Each end of a thin steel sealing strip, 29.5 mm wide and 0.1 mm thick, has to be held flat on top of a linear table's end block. Taking the middle of the strip's end as datum, the block has M3 threads 16.5 mm to either side and a 2 mm locating pin at the datum, standing 2 mm above the block. The thread nearer the table's middle lies under the edge of the table's cover, which is 4 mm thick there, flush with the block's top and drilled for the screw. The datum is 3.75 mm in from the block's outer face. In an overrun the carriage's cap can come within 8 mm of that face, just above the strip. The clamp has to resist the drag of wipers on the strip and hold down that corner of the cover, which has no other screws, in dry workshop air. Four are fitted to each table, 1,600 a year.

A flat bar across the strip is enough, laser-cut from 1.5 mm mild steel and blackened against rust.

It is 7.5 mm wide and centred on the pin, so its outer edge is flush with the block. Its inner edge stays 0.5 mm clear of the carriage's cap at the worst overrun.

The length is 40 mm, with 3.4 mm holes 33 mm apart. The screws pass beside the strip, so the strip needs no screw holes. They draw the bar's ends down by the strip's 0.1 mm, onto the block at one end and the cover at the other. The bar therefore bows up by about 0.13 mm in the middle and grips the strip along its two edges. Bending it so far takes about 300 N at each screw, and that force on each edge is ample against the wipers' drag.

A 2.2 mm hole in the middle drops over the pin. The pin locates the strip, and the clamp's grip holds it down and against the wipers' drag. Full round ends leave no corners to catch a sleeve, and the part is symmetrical, so it fits either way round.

The part in build123d (millimetres):

```python
"""Strip clamp."""

from build123d import *

UP = (Align.CENTER, Align.CENTER, Align.MIN)
CUT = Mode.SUBTRACT
PZ = (0, 0, 1)
BOTH = (-1, 1)
CLEAR = {2: 2.4, 2.5: 2.9, 3: 3.4, 4: 4.5, 5: 5.5, 6: 6.6}  # ISO 273 medium clearance holes
SLIP = 0.2


def pair(*values):
    return sorted(s * v for v in values for s in BOTH)


def grid(xs, ys, zs):
    return [(x, y, z) for x in xs for y in ys for z in zs]


CLAMP_L, CLAMP_W, CLAMP_T, CLAMP_SPAN = 40, 7.5, 1.5, 33
PIN_D = 2


def facing(spots, way):
    return [Plane(p, z_dir=way).location for p in spots]


def bore(spots, way, d, depth):
    with Locations(*facing(spots, way)):
        Cylinder(d / 2, depth, align=UP, mode=CUT)


with BuildPart() as clamp:
    with BuildSketch():
        SlotOverall(CLAMP_L, CLAMP_W, rotation=90)
    extrude(amount=CLAMP_T)
    bore(grid([0], pair(CLAMP_SPAN / 2), [0]), PZ, CLEAR[3], CLAMP_T)
    bore([(0, 0, 0)], PZ, PIN_D + SLIP, CLAMP_T)

result = clamp.part
```
